Hollow motor shaft for a robot's wrist joint. It runs at up to 3030 rpm with 0.75 N·m and drives a 101:1 gear. Positions are from its front end.

- 0–7 mm: ball bearing, 25 bore.
- 8–17: the gear's wave generator, 28 bore with a flat 13 mm from the axis, held by retaining compound. It thrusts both ways.
- 31–38: lip seal for 32 mm.
- 43.5–57.5: motor rotor, 40 bore, bonded.
- 62–69: ball bearing, 30 bore, which locates the shaft; a snap ring 1.5 thick follows.
- 72–80: brake pack, 25 bore, two of its washers keyed by a flat 11.7 mm from the axis; then a 1.2 mm circlip.
- Up to 85.2: encoder hub, 25 bore, resting on the end face.
- Inside the rear end: bearing 15 × 21 × 4.
- A fixed-length cable tube, 16 mm across, passes through.
- 180 a year.

Everything slides on from one end or the other, so the diameters step down both ways from the rotor: 32, 28 and 25 to the front, 33, 30 and 25 to the rear. A collar 44 mm across stops the rotor.

The gear multiplies the shaft's inertia by 101², so I want it light. It is turned from 7075 aluminium, whose strength suits the thin rear end: between the bearing socket and the brake's flat only 1.2 mm is left. The 18 mm bore clears the cable tube by 1 mm a side.

The wave generator's thrust one way goes through the seal's hardened ring into the 32 mm shoulder, and the other way into the retaining compound in its bore. The rear bearing sits between a shoulder and a snap ring in a 1.6 mm groove, so it holds the shaft both ways.

Bearing journals are 0.01 mm over size for a light press, and the rotor seat 0.03 under for glue. Two flats are milled, one for the gear and one for the brake washers. The seal's lip runs at 5.1 m/s. There a lip seal needs a track of about 55 HRC, and 7075, at some 150 HB, is far too soft. So the shaft is turned down to 28.01 mm from 17 to 37 mm, and a hardened needle bearing inner ring, 28 × 32 × 20 and ground free of twist, is pressed on from the front for the lip, which runs at 33 mm. In place of the aluminium, the ring adds 19 g. The wear of the track is still to be tested.

CAD program (build123d, mm):

```python
"""Small rotor shaft. Its front end lies at z = -1, and z runs towards its rear end."""

from math import hypot, radians, tan
from typing import NamedTuple
from build123d import *

SLIP = 0.025
TIGHT = 0.005
LEAD_IN = 0.5


class Gear(NamedTuple):
    """Hollow strain wave gear of the hat type, with its crossed roller output bearing"""
    size: int
    r: float  # outer bearing ring and flexspline flange
    fixed_r: float  # screws to the housing
    spline_r: float  # circular spline and inner bearing ring
    output_r: float  # screws to the output flange
    teeth_r: float
    spline_h: float
    bearing_h: float
    hat_h: float
    screws: int
    screw: tuple
    newton_metres: int
    grams: int


class Motor(NamedTuple):
    """Frameless 48 V servo motor"""
    d: float
    stack: float
    winding: float
    gap_d: float
    bore: float
    rim: float
    slots: int
    poles: int
    newton_metres: float
    grams: tuple  # stack, windings, rotor


class Module(NamedTuple):
    """One size of joint. z runs from the output's seam to the cap, and the side port looks along x."""
    name: str
    r: float
    length: float
    port_z: float
    port_x: float
    wall: float
    cap_edge: float
    cap_screw_r: float
    cap_screws: tuple
    pillar: float
    spigot_r: float
    spigot_h: float
    ring_screw: tuple
    brake_newtons: int  # of its spring
    gear_z: float
    plate_screw_r: float
    plate_screws: tuple
    gear: Gear
    motor: Motor

    port_r = property(lambda s: s.r - PORT_STEP)
    blend = property(lambda s: s.r // 15)  # where the port meets the body
    band_r = property(lambda s: s.port_r - BAND_SUNK)
    ring_z = property(lambda s: -s.spigot_h / 2 - 0.2)
    band_w = property(lambda s: s.spigot_h + 0.8)
    room_r = property(lambda s: s.r - s.wall)
    rim_z = property(lambda s: s.port_z + s.r + 1.5 - s.r * tan(radians(CAP_SLANT)))
    race_z = property(lambda s: s.gear_z + s.gear.spline_h)
    seat_z = property(lambda s: s.race_z + 1 + s.gear.bearing_h + s.gear.hat_h)
    stack_z = property(lambda s: s.seat_z + s.motor.winding + 2.5)
    stack_top = property(lambda s: s.stack_z + s.motor.stack)
    plate_z = property(lambda s: s.stack_top + s.motor.winding + 3.5)
    clip_z = property(lambda s: s.plate_z + CLIP_Z)
    board_z = property(lambda s: s.plate_z + PLATE_T + STANDOFF)
    stator_r = property(lambda s: s.motor.d / 2 + SLIP)
    seal_plate_r = property(lambda s: s.motor.d / 2 + SEAL_PLATE_STEP)
    throat_r = property(lambda s: s.motor.d / 2 - s.motor.rim + 1)
    hub_r = property(lambda s: s.gear.spline_r + 2.5)
    tube_z = property(lambda s: -s.spigot_h)
    floor_z = property(lambda s: s.gear_z - FRONT_BEARING[2] - PRELOAD_H)
    pillar_z = property(lambda s: s.board_z + BOARD_T if s.cap_screw_r == BOARD_SCREW_R else s.plate_z + PLATE_T)
    ring_angles = property(lambda s: spaced(s.gear.screws, 180 / s.gear.screws))
    port = property(lambda s: Pos(s.port_x, 0, s.port_z) * Rot(0, 90, 0))
    rim = property(lambda s: Pos(0, 0, s.rim_z) * Rot(0, -CAP_SLANT, 0))


SMALL = Module("Small", 45, 117, 61.7, 54, 3.5, 7, 30, (60, 180, 300), 18, 38, 8, (3, 12), 55, 6, 38, (40, 160, 240, 320),
               Gear(20, 42, 38.5, 34, 30, 25.4, 10, 17, 3, 8, (3, 25), 40, 760), Motor(70, 10, 5, 51, 40, 2, 18, 20, 0.75, (89, 103, 72)))
PORT_STEP = 1
CAP_SLANT = 10
BAND_SUNK = 1.6
FRONT_BEARING, REAR_BEARING, TUBE_BEARING = (25, 37, 7), (30, 42, 7), (15, 21, 4)  # 6805, 6806 and 6702
PRELOAD_H = 1.5
SHAFT_SEAL = (32, 42, 7)
SEAL_RING = (28, 32, 20)  # hardened inner ring of a needle bearing, pressed on as the track of the seal's lip
SEAL_PLATE_STEP = 1
SHAFT_BORE, NECK_R, NECK_FLAT, STAR_SEAT_D, STAR_SEAT_FLAT, CLIP_GROOVE_R = 18, 14, 13, 25, 11.7, 11.95
PLATE_T = 4
PLATE_PILOT = 2
SNAP_GROOVE_R = 14.5
SNAP_GROOVE_W = 1.6
SNAP_Z = REAR_BEARING[2] - PLATE_PILOT  # behind the rear bearing, which it holds on the shaft against the wave generator's thrust
STAR_Z = 9
STAR_T = 3
SHAFT_END_Z = 21.2
LINING_T = 1
BRAKE_SPRING = (25.5, 32, 3)
CLIP_Z = STAR_Z + STAR_T + LINING_T + BRAKE_SPRING[2]
STANDOFF = 22
BOARD_T = 1.6
BOARD_SCREW_R = 30


def spaced(count, start=0):
    return [start + k * 360 / count for k in range(count)]


def bevelled(profile):
    """The corners of a profile; a third number chamfers its corner."""
    points = []
    for k, (r, z, *chamfer_size) in enumerate(profile):
        if not chamfer_size:
            points.append((r, z))
            continue
        for other in (profile[k - 1], profile[(k + 1) % len(profile)]):
            share = chamfer_size[0] / hypot(other[0] - r, other[1] - z)
            points.append((r + (other[0] - r) * share, z + (other[1] - z) * share))
    return points


def outline(points, plane=Plane.XY):
    with BuildSketch(plane) as sketch:
        area = sum(a[0] * b[1] - a[1] * b[0] for a, b in zip(points, points[1:] + points[:1]))
        Polygon(*(points if area > 0 else points[::-1]), align=None)
    return sketch.sketch


def turn(profile, mode=Mode.ADD):
    """Revolves a profile of (radius, height) about z."""
    revolve(outline(bevelled(profile), Plane.XZ), Axis.Z, mode=mode)


def block(xs, ys, zs, mode=Mode.ADD):
    with Locations((xs[0], ys[0], zs[0])):
        Box(xs[1] - xs[0], ys[1] - ys[0], zs[1] - zs[0], align=Align.MIN, mode=mode)


def shaft_profile(s):
    """Front journal, neck for the wave generator, seat and shoulder for the seal's ring, rotor seat, rear journal with its snap ring's groove, the brake's seat, and inside it the seat of the cable tube's bearing"""
    bore, seat, land, star = SHAFT_BORE / 2, s.motor.bore / 2 - 0.015, SHAFT_SEAL[0] / 2, STAR_SEAT_D / 2
    journal, rear, socket = FRONT_BEARING[0] / 2 + TIGHT, REAR_BEARING[0] / 2 + TIGHT, TUBE_BEARING[1] / 2 - TIGHT
    front, rotor, brake, clip, end = s.gear_z - FRONT_BEARING[2], s.stack_z - 2, s.plate_z + STAR_Z - LINING_T, s.clip_z, s.plate_z + SHAFT_END_Z
    snap, snap_end = s.plate_z + SNAP_Z, s.plate_z + SNAP_Z + SNAP_GROOVE_W
    ring, ring_end = SEAL_RING[0] / 2 + TIGHT, s.race_z + SEAL_RING[2]
    return [(bore, front), (journal, front, LEAD_IN), (journal, s.gear_z), (NECK_R, s.gear_z, 0.3), (NECK_R, s.race_z), (ring, s.race_z), (ring, ring_end), (land, ring_end, 0.3), (land, rotor - 3),
            (seat + 2, rotor - 3), (seat + 2, rotor), (seat, rotor), (seat, s.stack_top + 2, LEAD_IN), (rear + 1.5, s.stack_top + 2), (rear + 1.5, s.plate_z - PLATE_PILOT),
            (rear, s.plate_z - PLATE_PILOT), (rear, snap), (SNAP_GROOVE_R, snap), (SNAP_GROOVE_R, snap_end), (rear, snap_end),
            (rear, brake, 0.3), (star, brake), (star, clip), (CLIP_GROOVE_R, clip), (CLIP_GROOVE_R, clip + 1.3), (star, clip + 1.3),
            (star, end, 0.3), (socket, end, 0.3), (socket, end - TUBE_BEARING[2]), (bore, end - TUBE_BEARING[2])]


def shaft_flats(s):
    """Distance from the axis, and both ends: one flat drives the wave generator, the other the brake's two friction washers."""
    return [(NECK_FLAT, (s.gear_z - 1, s.race_z)), (STAR_SEAT_FLAT, (s.plate_z + STAR_Z - LINING_T, s.plate_z + SHAFT_END_Z + 1))]


s = SMALL

with BuildPart() as shaft:
    turn(shaft_profile(s))
    for x, zs in shaft_flats(s):
        block((x, NECK_R + 1), (-NECK_R, NECK_R), zs, Mode.SUBTRACT)

result = shaft.part
```
